- Top deck of a six-legged walking robot. It holds the six servos that swing the legs, and carries the electronics. 100 a year, indoor use.
- Datum: body centre on the top face, x forward, mm.
- Servo outputs at (±88, ±50), pointing out at 45°, and (0, ±79), pointing straight out. Each case is 22.8 x 12.2 and hangs below; its ears rest on the top face. Ear holes lie 8.6 outboard and 19.2 inboard of the output. The lead leaves the outboard end, below the ears. Stall torque 0.18 N m.
- M3 posts to the deck below: (±33, ±41), (±57, ±41), (±76, ±13).
- M3 posts for boards: (68, 33), (68, -15), (-10, 33), (-10, -15), (3.9, -35.1), (-50.2, 27.2), (-55.2, -17.5).
- Toggle switch with keyed M6 bush at (-23, 38); its wires rise at (-23, 23).
- Eighteen servo leads rise in a row at y = -27, from x = 14 to 58, with the battery's lead beside them at x = 63.
- Leg brackets sweep past: stay within 15 mm of each swing axis on its outboard side.

Everything here mounts on one flat sheet, so I laser-cut the plate from 1 mm 5052-H32 and fold nothing. The outline is a star, 202 x 184 mm. Its 26 mm wide arms end in a 13 mm radius round each swing axis, inside the 15 mm limit. Radii of 30 and 18 mm blend the arms into the body.

Each servo window is 23.6 x 12.7 mm. The servo is tipped in, lead end first, so the window needs no notch for the lead. That leaves 1 mm of metal between window and ear holes, which stay closed and give the nuts a full seat.

The leads share one 60 x 11 mm slot, and the switch wires have an 8 mm hole; both have room for a rubber lining. A 0.8 mm wide tongue in the switch hole fits the keyway and stops the switch turning. Two large windows under the boards save weight.

CAD program (CadQuery, mm):

```python
"""Upper plate."""

import cadquery as cq

PLATE_T = 1.0  # upper plate
M2_CLEAR, M3_CLEAR = 2.2, 3.4
CASE_L, CASE_W = 22.8, 12.2
CASE_END = 6.1  # output to the nearer end
CASE_MID = CASE_END - CASE_L / 2
EAR_PITCH = 27.8
EAR_X = (CASE_MID + EAR_PITCH / 2, CASE_MID - EAR_PITCH / 2)
CORNER_X, CORNER_Y, MIDDLE_Y = 88.0, 50.0, 79.0  # swing axes
CORNER_ANGLE = 45.0
BODY_L, BODY_W, ARM_W = 164.0, 92.0, 26.0
MIDDLE_BLEND, CORNER_BLEND = 18.0, 30.0
SIDE_POSTS = [(sx * x, sy * 41.0) for x in (33.0, 57.0) for sx in (1, -1) for sy in (1, -1)]
END_POSTS = [(sx * 76.0, sy * 13.0) for sx in (1, -1) for sy in (1, -1)]
POSTS = SIDE_POSTS + END_POSTS
SERVO_WINDOW = (EAR_PITCH - M2_CLEAR - 2 * PLATE_T, CASE_W + 0.5)
UPPER_WINDOWS = ((29.0, 9.0, 60.0, 40.0), (-32.0, 0.0, 28.0, 30.0))  # x, y, length and width; they save weight under the boards
WINDOW_R = 6.0
STOP = cq.Location((-23.0, 38.0, 0), (0, 0, 1), 90)
STOP_THREAD = 6.0
STOP_HOLE = 6.2
STOP_KEY = (0.8, 0.4)  # width of the tongue that keeps the switch from turning, and its depth in the bush's keyway; it stands 0.5 in from the hole's edge
STOP_LEAD_AT, STOP_LEAD_HOLE = (-23.0, 23.0), 8.0
MEGA_FIXED = ((13.97, 2.54), (96.52, 2.54), (66.04, 35.56))
MEGA = cq.Location((15.0, -44.0, 0), (0, 0, 1), 131)
BOARD = cq.Location((29.0, 9.0, 0))
BOARD_HOLES = [(sx * 39.0, sy * 24.0) for sx in (1, -1) for sy in (1, -1)]
LEAD_SLOT = (60.0, 11.0)
LEAD_SLOT_AT = (39.0, -27.0)
LEGS = {  # swing axis, direction of the arm, side of the horns, side of the leads, first channel, then swing, slope of the shin and height of the foot
    "front right": ((CORNER_X, -CORNER_Y), -CORNER_ANGLE, -1, -1, 15, (-32, 80, 0)),
    "middle right": ((0, -MIDDLE_Y), -90, -1, -1, 3, (-28, 92, 63)),
    "rear right": ((-CORNER_X, -CORNER_Y), CORNER_ANGLE - 180, -1, 1, 0, (-19, 99, 0)),
    "rear left": ((-CORNER_X, CORNER_Y), 180 - CORNER_ANGLE, 1, 1, 6, (13, 103, 0)),
    "middle left": ((0, MIDDLE_Y), 90, 1, 1, 9, (12, 99, 0)),
    "front left": ((CORNER_X, CORNER_Y), CORNER_ANGLE, 1, 1, 12, (-28, 86, 0)),
}
ARMS = {leg: cq.Location((*row[0], 0), (0, 0, 1), row[1]) for leg, row in LEGS.items()}


def on_body(place, points):
    return [(place * cq.Location((x, y, 0))).toTuple()[0][:2] for x, y in points]


MEGA_POSTS, BOARD_POSTS = on_body(MEGA, MEGA_FIXED), on_body(BOARD, BOARD_HOLES)
SWING_EARS = [p for arm in ARMS.values() for p in on_body(arm, [(x, 0) for x in EAR_X])]


def is_middle_root(edge):
    c = edge.Center()
    return abs(c.x) < ARM_W and abs(abs(c.y) - BODY_W / 2) < 0.01


def is_corner_root(edge):
    c = edge.Center()
    return abs(c.x) > ARM_W and (abs(abs(c.y) - BODY_W / 2) < 0.01 or abs(abs(c.x) - BODY_L / 2) < 0.01)


def body():
    """The star that both plates share, with the holes for the posts."""
    star = cq.Workplane("XY").rect(BODY_L, BODY_W).extrude(-PLATE_T)
    for arm in ARMS.values():
        star = star.union(
            cq.Workplane(cq.Plane(arm)).center(-ARM_W, 0).slot2D(3 * ARM_W, ARM_W).extrude(-PLATE_T)
        )
    star = star.edges("|Z").filter(is_corner_root).fillet(CORNER_BLEND)
    star = star.edges("|Z").filter(is_middle_root).fillet(MIDDLE_BLEND)
    return star.pushPoints(POSTS).circle(M3_CLEAR / 2).cutBlind(-PLATE_T)


def window(plane, x, y, length, width, radius):
    return (
        cq.Workplane(plane)
        .center(x, y)
        .rect(length, width)
        .extrude(-PLATE_T)
        .edges("|Z")
        .fillet(radius)
    )


plate = body()
for arm in ARMS.values():
    plate = plate.cut(window(cq.Plane(arm), CASE_MID, 0, *SERVO_WINDOW, 0.5))

plate = (
    plate.pushPoints(SWING_EARS)
    .circle(M2_CLEAR / 2)
    .cutBlind(-PLATE_T)
    .pushPoints([LEAD_SLOT_AT])
    .slot2D(*LEAD_SLOT)
    .cutBlind(-PLATE_T)  # the leads come up here
    .pushPoints(on_body(STOP, [(0, 0)]))
    .circle(STOP_HOLE / 2)
    .cutBlind(-PLATE_T)
)
plate = plate.union(
    cq.Workplane(cq.Plane(STOP))
    .center(STOP_THREAD / 2, 0)
    .rect(2 * STOP_KEY[1], STOP_KEY[0])
    .extrude(-PLATE_T)
)
plate = (
    plate.pushPoints([STOP_LEAD_AT])
    .circle(STOP_LEAD_HOLE / 2)
    .cutBlind(-PLATE_T)
    .pushPoints(MEGA_POSTS + BOARD_POSTS)
    .circle(M3_CLEAR / 2)
    .cutBlind(-PLATE_T)
)
for x, y, length, width in UPPER_WINDOWS:
    plate = plate.cut(window("XY", x, y, length, width, WINDOW_R))

result = plate
```
